- Body tube of an underwater scooter; keeps battery and motor dry and carries the towing mount. Datum: axis and tail end face (z 0); x points to the mount.
- Accessory rings clamp on Ø60.
- End plugs: Ø56.7 spigots, each with two 2 mm O-rings on Ø53.6 groove floors. The tail spigot is 15 long, its flange seats at z 0. The nose plug seats on a ledge at z 210; a shell begins at z 224.2.
- Contents up to Ø54.8 slide in, notched on the x side: 10.3 wide, floor 24.7 from the axis. Heat pads reach radius 28.3 and want 0.6 squeeze.
- Brackets: M4, five places from z 26.5 at 20 pitch, entering 5 mm; seat at x 35, lugs 15.3 apart. The tow mount is 38 long and sits on the holes at z 66.5 and 86.5.
- Relief valve M6 × 0.75, head Ø10 × 2, on a 6 × 1 O-ring.
- 0.6 MPa outside, 1.5 kN end load, 64 N tow; sea water.
- 20,000 a year.

Rail, tube and an inner key share one section along the whole length, so I extrude them together in 6063-T6. The bore is 55.4 mm, which gives the heat pads their 0.6 mm squeeze and leaves a 2.3 mm wall.

Both ends are bored to 56.8 mm: over a 53.6 mm groove floor the cord has 1.6 mm, a 20% squeeze. The wall there is 1.6 mm and bears 0.6 × 30 / 1.6 = 11 MPa. The nose bore stops 14 mm in and so forms the ledge. Each mouth has a 1.5 mm long lead-in for the O-rings.

The key is 10 mm wide and stands in to x 25. It enters the contents' notches, and it backs the M4 holes: they end 7.7 mm deep, with 2.3 mm of metal left below. The valve goes between two holes. Its outlet must stay open: the tow mount in its place reaches to z 57.5 and leaves over half of the valve's head free, but on the holes at z 46.5 and 66.5 it covers the head whole, and on a plain rail could hold gas from the battery in. So a groove is milled across the rail's face over the valve, 12 mm wide and 0.6 mm deep, and lets the gas out at the rail's sides, under the mount and between its lugs. The valve's seat is sunk 0.6 mm deeper to match, which keeps the head below the groove's floor and leaves 6.5 mm of rail and key for the thread.

The rail is milled to 110 mm long; the strip left beyond it stands up to 0.6 mm proud of Ø60, and rings must clear it. The tube is anodised all over.

CAD program (FreeCAD, mm):

```python
"""Hull."""

import FreeCAD as App
import Part
from FreeCAD import Vector

Z_HULL = 124
Z_NOSE = 348
HULL_R = 30
HULL_L = Z_NOSE - Z_HULL
BORE_R = 27.7  # as extruded
SEAL_R = 28.4  # bored at both ends
TAIL_BORE, NOSE_BORE = 16, 14
LEAD_IN = (0.4, 1.5)  # for the O-rings
KEY_W, KEY_X = 10, 25  # rib inside the hull, backs the rail's holes and clocks all that slides in
RAIL_X, RAIL_W, NECK_W = 35, 15, 12
RAIL_L, RAIL_MID, RAIL_CORNER, RAIL_EDGE = 110, 66.5, 2.5, 1
RAIL_PITCH, RAIL_CUT_W = 20, RAIL_W + 0.4
RAIL_HOLES = [RAIL_MID + RAIL_PITCH * k for k in (2, 1, 0, -1, -2)]  # M4
RAIL_TAP, RAIL_DRILL, RAIL_POINT = 6.1, 7.1, 0.6  # leaves a floor as thick as the hull's wall
VALVE_AT = RAIL_MID - RAIL_PITCH / 2
VALVE_HEAD = (10, 2)
VENT_W, VENT_T = 12, 0.6  # groove across the rail, lets the valve's gas out under a bracket
VALVE_THREAD = 6
FACE_SEAL_R, FACE_SEAL_T = 4.25, 0.8  # recess for an O-ring 6 x 1, under the valve's head


def turned(points):
    """A solid turned about Z from a closed outline of (radius, z) points."""
    wire = Part.makePolygon([Vector(r, 0, z) for r, z in points + points[:1]])
    return Part.Face(wire).revolve(Vector(0, 0, 0), Vector(0, 0, 1), 360)


RAIL_SECTION = [(BORE_R + 0.5, -NECK_W / 2), (HULL_R + 1, -NECK_W / 2), (HULL_R + 2.2, -RAIL_W / 2),
                (RAIL_X - RAIL_EDGE, -RAIL_W / 2), (RAIL_X, RAIL_EDGE - RAIL_W / 2)]
RAIL_SECTION += [(x, -y) for x, y in reversed(RAIL_SECTION)]


def hull_extrusion():
    rail_wire = Part.makePolygon([Vector(x, y, 0) for x, y in RAIL_SECTION + RAIL_SECTION[:1]])
    body = Part.makeCylinder(HULL_R, HULL_L)
    body = body.fuse(Part.Face(rail_wire).extrude(Vector(0, 0, HULL_L))).removeSplitter()
    body = body.cut(Part.makeCylinder(BORE_R, HULL_L))
    key = Part.makeBox(3.6, KEY_W, HULL_L, Vector(KEY_X, -KEY_W / 2, 0))
    key = key.makeFillet(0.5, [e for e in key.Edges if abs(e.Length - HULL_L) < 1e-6])
    return body.fuse(key).removeSplitter()


def seal_bore(depth):
    """A hull end's bore, from the mouth inward."""
    return [(SEAL_R + LEAD_IN[0], 0), (SEAL_R, LEAD_IN[1]), (SEAL_R, depth)]


def drill(radius, depth, z):
    """A round hole's tool, from the rail's face inward."""
    return Part.makeCylinder(radius, depth, Vector(RAIL_X, 0, z), Vector(-1, 0, 0))


TAIL_MOUTH = [*seal_bore(TAIL_BORE), (BORE_R - 0.1, TAIL_BORE + 1.6)]  # the slope leads the gap pads in
VALVE_SEAT = ((VALVE_HEAD[0] + 0.2, VENT_T + VALVE_HEAD[1] + 0.1),
              (2 * FACE_SEAL_R, VENT_T + VALVE_HEAD[1] + 0.1 + FACE_SEAL_T))  # across, deep from the rail's face

rail_t = RAIL_X - HULL_R + 1
rail = Part.makeBox(rail_t, RAIL_CUT_W, RAIL_L,
                    Vector(HULL_R - 1, -RAIL_CUT_W / 2, RAIL_MID - RAIL_L / 2))
rail = rail.makeFillet(RAIL_CORNER, [e for e in rail.Edges if abs(e.Length - rail_t) < 1e-6])
rail = rail.makeChamfer(RAIL_EDGE, [e for e in rail.Edges if e.CenterOfMass.x > RAIL_X - 0.01])

milled = Part.makeBox(RAIL_W, 2 * RAIL_W, HULL_L, Vector(HULL_R, -RAIL_W, 0)).cut(rail)

# the rail is milled off at both ends, which leaves a flat strip
hull = hull_extrusion().cut(milled)
hull = hull.cut(turned([(0, 0), *TAIL_MOUTH, (0, TAIL_MOUTH[-1][1])]))
hull = hull.cut(turned([(r, HULL_L - z) for r, z in [(0, 0), *seal_bore(NOSE_BORE), (0, NOSE_BORE)]]))

for z in RAIL_HOLES:
    hull = hull.cut(drill(2, RAIL_TAP, z))
    hull = hull.cut(Part.makeCone(2.3, 2, 0.3, Vector(RAIL_X, 0, z), Vector(-1, 0, 0)))
    hull = hull.cut(drill(1.65, RAIL_DRILL, z))
    hull = hull.cut(Part.makeCone(1.65, 0, RAIL_POINT, Vector(RAIL_X - RAIL_DRILL, 0, z), Vector(-1, 0, 0)))

hull = hull.cut(Part.makeBox(VENT_T, RAIL_W, VENT_W,
                             Vector(RAIL_X - VENT_T, -RAIL_W / 2, VALVE_AT - VENT_W / 2)))
hull = hull.cut(drill(VALVE_THREAD / 2, RAIL_X - KEY_X + 1, VALVE_AT))
for d, depth in VALVE_SEAT:
    hull = hull.cut(drill(d / 2, depth, VALVE_AT))

result = hull.removeSplitter()
Part.show(result)
```
